Live pins on a driver's power board stand close under an earthed heat sink. Something thin must keep them apart where no component touches the sink. Positions (x, y) are on the sink's underside, in mm: x from its left end as seen from the front, y toward the rear from a line 15 mm in front of its front edge.

- The board lies 9 mm below; up to 370 V on its pins. Two rows of module pins run along y 42.6 and y 78.6, x 48 to 108. The bridge's pins run along y 44.6, x 123 to 153, and their legs rise to 3.3 mm below the sink; the transistor's run along x 119, y 79 to 90.
- Keep clear of parts screwed to the sink: module 79 x 31 at (78, 60.6), bridge 35 x 25 at (138, 60.6), transistor 21 x 16 at (133.5, 84.6), sensor 10 x 15.5 at (27, 47.9).
- Keep clear of a 12.7 mm cable hole at (37.5, 88.6), and of posts at x 9 and x 155 (at y 27, 84.6 and 102 on each side), at (93, 27), (104, 28.6) and (82, 116.6).
- Flame-retardant, fixed before the parts go on; 6,000 a year.

The parts on the sink need bare metal under them, so this can't be one full sheet. It becomes a C-shaped piece that passes round the module on three sides, runs on in front of the bridge, and covers both rows of module pins, the bridge's pins and the transistor's pins.

In front of the module, the front arm ends at y 44.1. Carried on straight, that edge would miss the bridge's pins by 0.5 mm: they stand at y 44.6, with only 3.3 mm of air between their legs and bare metal. So the arm's rear edge steps back to y 47.1 from x 119.5 to x 159; that still keeps 1 mm from the bridge. Right beside the bodies, 1 mm of the bridge's legs and 2 mm of the transistor's still face bare metal, across 3.3 and 3.2 mm of air. That is just above the 3 mm that basic insulation between 220 V mains and earth takes, so no leg may be bent up toward the sink.

Flame-retardant polycarbonate film of 0.25 mm withstands several kilovolts, far above 370 V, and takes almost nothing from the 9 mm gap. It is stuck to the sink.

The outline runs from x 14.5 to 159 and from y 37 to 96, clear of the posts. It keeps 1 mm from the module, the bridge and the sensor, and 2 mm from the transistor. The sensor gets a notch open to the front. The cable hole gets a slot 12.7 mm wide, open to the rear.

With every cut-out open to an edge, the sheet is a single outline without inner holes. A plain steel-rule die cuts it, and there are no slugs to pick out. Its corners are rounded 1 mm, except the four at the mouths of the notch and the slot, which are sharp.

The part in build123d (millimetres):

```python
"""Insulating sheet, in the brief's x and y, seen from above. Its top, at z = 0.25, is stuck to the sink."""

from build123d import *

LENGTH = 164
NOTCHES = (21, 96)
NOTCH_W = 16
FAN_LEAD_AT = (37.5, 88.6)
GROMMET_ROOM = 12.7
CLIP_IN = 9
BOARD_IN = 5
POST_AF = 5.5
BOARD_END = LENGTH - BOARD_IN
MODULE_AT = (78, 60.6)
MODULE_SIZE = (79, 31, 8)
BRIDGE_AT, BRIDGE_SIZE = (138, 60.6), (35, 25, 4.6)
CHOPPER_AT = (138, 84.6)
SENSOR_AT, SENSOR_SIZE, SENSOR_SHIFT = (27, 52.6), (10, 15.5, 4.5), -4.75
SHEET_T = 0.25
CUT = Mode.SUBTRACT


def outline(points, plane=Plane.XY):
    """A closed sketch through (a, b) or (a, b, corner radius)."""
    with BuildSketch(plane) as sketch:
        with BuildLine():
            Polyline(*[p[:2] for p in points], close=True)
        make_face()
        for a, b, radius in (p for p in points if len(p) == 3):
            fillet(sketch.vertices().sort_by_distance((a, b, 0))[0], radius)
    return sketch.sketch


front, back = NOTCHES[0] + NOTCH_W, NOTCHES[1]
x, y = MODULE_AT
left, low = x - MODULE_SIZE[0] / 2 - 1, y - MODULE_SIZE[1] / 2 - 1
bridge_left, bridge_low = BRIDGE_AT[0] - BRIDGE_SIZE[0] / 2 - 1, BRIDGE_AT[1] - BRIDGE_SIZE[1] / 2 - 1  # the arm steps back here, over the bridge's pins
inner = CLIP_IN + POST_AF
with BuildPart() as sheet:
    with BuildSketch():
        add(outline([(inner, front, 1), (BOARD_END, front, 1), (BOARD_END, bridge_low, 1), (bridge_left, bridge_low, 1), (bridge_left, low, 1),
                     (left, low, 1), (left, 2 * y - low, 1),
                     (CHOPPER_AT[0] - 17, 2 * y - low, 1), (CHOPPER_AT[0] - 17, back, 1), (inner, back, 1)]))
        with Locations((FAN_LEAD_AT[0], back)):
            SlotCenterToCenter(2 * (back - FAN_LEAD_AT[1]), GROMMET_ROOM, rotation=90, mode=CUT)
        with Locations((SENSOR_AT[0], front)):
            RectangleRounded(SENSOR_SIZE[0] + 2, 2 * (SENSOR_AT[1] + SENSOR_SHIFT + SENSOR_SIZE[1] / 2 + 1 - front), 1, mode=CUT)
    extrude(amount=SHEET_T)

result = sheet.part
```
